Please design the fixed housing of a powered caster. Datum: steering axis and top of the robot's base plate; x points to the steering motor.

- **Base plate:** 120 mm opening; M5 clearance holes at (66, ±37) and (-67, ±18.5).
- **Ring bearing:** 125 mm outside, 13 mm wide, standing on the plate. The wheel pushes it up with as much as 450 N.
- **Gears inside:** a steering gear 111 mm across, from 13 to 21 mm high; an idler on the same axis, up to 40 mm; on each motor's axis a 30 mm pinion, whose 18 mm hub reaches up to 46.5 mm. One more 30 mm pinion, on an upright shaft, circles the steering axis at 37.5 mm as the wheel is steered; its top is 31 mm high.
- **Two motors:** axes at x = 67.5 and x = -37.5, faces 52.5 mm high. Each is 60 mm square, with a 44 mm nose 5.5 mm long and M4 screws at ±25 mm.
- **Sensor:** M8 x 1 at (12, 42), upright, its tip 32 mm high, where it sees the circling pinion pass.

The robot's skirt passes the axis on two sides, each at 45° to the -x direction and nowhere nearer than 68 mm. Dry indoor use, 400 a year.

One piece has to hold the bearing and both motor axes, because their distances set the gear mesh. Milled from a block of aluminium 6061-T6, it gets all three bores in true relation, and 400 a year needs no casting tool.

The foot is a 17 mm flange. The bearing's 124.99 mm seat takes 13 mm of it from below and ends at a 3 mm shoulder. Since the base plate's opening is smaller than the bearing, the plate closes the seat. The wheel's push goes into the shoulder and down through four M5 screws in the ears.

Above the flange the gear case has 3 mm walls and leaves 4 mm round the steering gear. A side pocket makes room for the steering pinion; it interrupts the bearing's seat and shoulder over about 47°. The roof is 6.5 mm thick, enough to centre the motors' noses and hold their M4 threads and the sensor's.

Each motor has a 60 mm square pad, blended into the round case with 10 mm radii. The flange's outline wraps closely round the ears to clear the skirt.

CAD program (CadQuery, mm):

```python
"""Caster housing. A flange round the ring bearing, and over it a thin-walled gear case with a pad for each servo.
z = 0 is the floor; the base plate's top, the brief's datum, lies at z = 106."""

import math
import cadquery as cq

SHEET_10 = 9.53
LEAD_IN = 0.5  # chamfer at seats, spigots and shaft ends
RING_PRESS = 0.01  # comes off a bearing's seat: N7
PITCH = {3: 0.5, 4: 0.7, 5: 0.8, 6: 1.0, 8: 1.25}
TAP_DRILL = {3: 2.5, 4: 3.3, 5: 4.2, 6: 5.0, 8: 6.8}
SCREW_LENGTHS = (5, 6, 8, 10, 12, 14, 16, 18, 20, 22, 25, 30, 35, 40)
BEARINGS = {  # bore, outside, width, over the inner ring
    "688": (8, 16, 5, 10.6), "F688": (8, 16, 5, 10.6), "608": (8, 22, 7, 12.5), "6800": (10, 19, 5, 12.9), "6000": (10, 26, 8, 15.1),
    "6804": (20, 32, 7, 23.8), "6820": (100, 125, 13, 112.5),
}
UP = 1
DOWN = -1
SIDES = (1, -1)


def corners(x, y):
    return [(x, y), (-x, y), (-x, -y), (x, -y)]


PLATE_Z, PLATE_T = 106, SHEET_10  # top and thickness of the base plate
MODULE = 1.5
PINION_TEETH = 18
IDLER_TEETH = 32
STEER_TEETH = 72
GEAR_W = 8
DRIVE_CENTRES, STEER_CENTRES = MODULE * (PINION_TEETH + IDLER_TEETH) / 2, MODULE * (PINION_TEETH + STEER_TEETH) / 2
TABLE_TOP = PLATE_Z + BEARINGS["6820"][2]
IDLER_Z = TABLE_TOP + GEAR_W + 2
HOUSING_ROOF = 152
HOUSING_TOP = 158.5
HOUSING_R = 67
HOUSING_FLANGE = 17
HOUSING_WALL = 3
SERVO_W = 60
SERVO_FLANGE = 10
SERVO_PILOT = 44
SERVO_SCREW, SERVO_SCREW_L = 4, 16
SERVOS = [(STEER_CENTRES, 0), (-DRIVE_CENTRES, 0)]
HOME_SENSOR, SENSOR_L = (12, 42, IDLER_Z + GEAR_W + 1), 26  # sees the upright shaft's pinion pass, 1 below it
INNER_EAR, OUTER_EAR = (66, 37), (-67, 18.5)
CASTER_SCREW = 5
CASTER_SCREW_L = max(n for n in SCREW_LENGTHS if n <= PLATE_T + 1.8 * CASTER_SCREW)  # enters by 1.8 diameters at most


def wrap(circles, z):
    """A wire like a belt round circles (x, y, radius), which are listed anticlockwise."""
    normals = []
    for (ax, ay, ra), (bx, by, rb) in zip(circles, circles[1:] + circles[:1]):
        along = math.atan2(by - ay, bx - ax)
        normals.append(along - math.acos((ra - rb) / math.hypot(bx - ax, by - ay)))
    belt = cq.Workplane("XY", origin=(0, 0, z))
    for k, (x, y, radius) in enumerate(circles):
        start = normals[k - 1]
        sweep = (normals[k] - start) % (2 * math.pi)
        first, middle, last = [
            (x + radius * math.cos(a), y + radius * math.sin(a)) for a in (start, start + sweep / 2, start + sweep)
        ]
        belt = belt.lineTo(*first) if k else belt.moveTo(*first)
        belt = belt.threePointArc(middle, last)
    return belt.close()


def seat(d, depth, point, way=UP):
    """A bearing seat or pilot bore with its lead-in, sunk into a face that looks along way."""
    return (
        cq.Workplane("XZ", origin=point)
        .polyline([
            (0, 0), (d / 2 + LEAD_IN, 0), (d / 2, -LEAD_IN * way), (d / 2, -depth * way), (0, -depth * way),
        ])
        .close()
        .revolve(360, (0, 0, 0), (0, 1, 0))
    )


def tapped_holes(d, length, grip, points, z, way=UP):
    """Blind threads for a set of screws, in a face at height z that looks along way."""
    depth = length - grip + 2 * PITCH[d]
    face = cq.Workplane("XY", origin=(0, 0, z)).pushPoints(points)
    threads = face.circle(d / 2).extrude(-depth * way)
    drilled = face.circle(TAP_DRILL[d] / 2).extrude(-(depth + 2 * PITCH[d]) * way)
    return threads.union(drilled)


half, r = [(*OUTER_EAR, 7), (0, 0, HOUSING_R), (*INNER_EAR, 8), (STEER_CENTRES + 25, 25, 7)], BEARINGS["6820"][1] / 2
base = cq.Workplane("XY", origin=(0, 0, PLATE_Z))

flange = wrap([(x, -y, radius) for x, y, radius in half] + half[::-1], PLATE_Z).extrude(HOUSING_FLANGE)

pads = base.pushPoints(SERVOS).rect(SERVO_W, SERVO_W).extrude(HOUSING_TOP - PLATE_Z).edges("|Z").fillet(5)
case = (
    base.circle(r)
    .extrude(HOUSING_TOP - PLATE_Z)
    .union(pads)
    .edges("|Z")
    .filter(lambda e: abs(math.hypot(e.Center().x, e.Center().y) - r) < 0.01)
    .fillet(10)
)

housing = (
    flange.union(case)
    .cut(seat(BEARINGS["6820"][1] - RING_PRESS, BEARINGS["6820"][2], (0, 0, PLATE_Z), DOWN))
    .cut(
        base.circle(r - HOUSING_WALL)
        .extrude(HOUSING_ROOF - PLATE_Z)
        .union(base.center(STEER_CENTRES, 0).circle(SERVO_W / 2 - HOUSING_WALL).extrude(HOUSING_ROOF - PLATE_Z))
    )
)
for x, y in SERVOS:
    housing = housing.cut(seat(SERVO_PILOT, HOUSING_TOP - HOUSING_ROOF, (x, y, HOUSING_TOP)))

servo_points = [(x + u, y + v) for x, y in SERVOS for u, v in corners(25, 25)]
caster_points = [(x, s * y) for x, y in (INNER_EAR, OUTER_EAR) for s in SIDES]
housing = (
    housing.cut(tapped_holes(SERVO_SCREW, SERVO_SCREW_L, SERVO_FLANGE, servo_points, HOUSING_TOP))
    .cut(tapped_holes(CASTER_SCREW, CASTER_SCREW_L, PLATE_T, caster_points, PLATE_Z, DOWN))
    .cut(cq.Workplane("XY", origin=HOME_SENSOR).circle(8 / 2).extrude(SENSOR_L))
)

result = housing
```
